A motor's driver board has to shed heat into an aluminium plate that is part of its housing's heat path.

- The board's underside is 9.1 mm above the plate. Low parts may hang under it.
- Another board lies between them, up to 3.1 mm above the plate, with an opening of 7.4 × 26.4 mm. The block passes through without touching.
- A soft pad of 3 W/mK, at least 1.5 mm thick as fitted, goes between block and board. It evens out tolerances and insulates.
- The block's own share of the temperature drop should be under a tenth of the pad's.
- It carries no load but the pad's light pressure, and stays in place for life.
- 4,500 a year.

Heat passes the soft pad far less easily than metal, so the block should fill as much of the height as it can. At 7 mm it leaves 2.1 mm under the bare board for the pad and any low parts.

In plan it measures 6 × 25 mm, which clears the opening by 0.7 mm all round. Through 150 mm² of 6061, 7 mm of height costs 0.007 / (167 × 0.00015) = 0.3 K/W. Even the thinnest pad, 1.5 mm, costs 0.0015 / (3 × 0.00015) = 3.3 K/W. The block's drop is about 8% of that, so copper would gain nothing worth its price.

With no holes or steps, the part is a length sawn from flat bar and tumbled to take off the burrs. It is bonded to the plate, which saves screws and gives the whole foot contact.

The part in CadQuery (millimetres):

```python
"""Heat block."""

import cadquery as cq

HEAT_BLOCK = (6, 25, 7)


def make_heat_block(height=HEAT_BLOCK[2]):
    """With a soft pad on top, it leads the driver board's heat down to the support plate, and so into the housing."""
    return cq.Workplane("XY").box(*HEAT_BLOCK[:2], height, centered=(True, True, False))


result = make_heat_block()
```
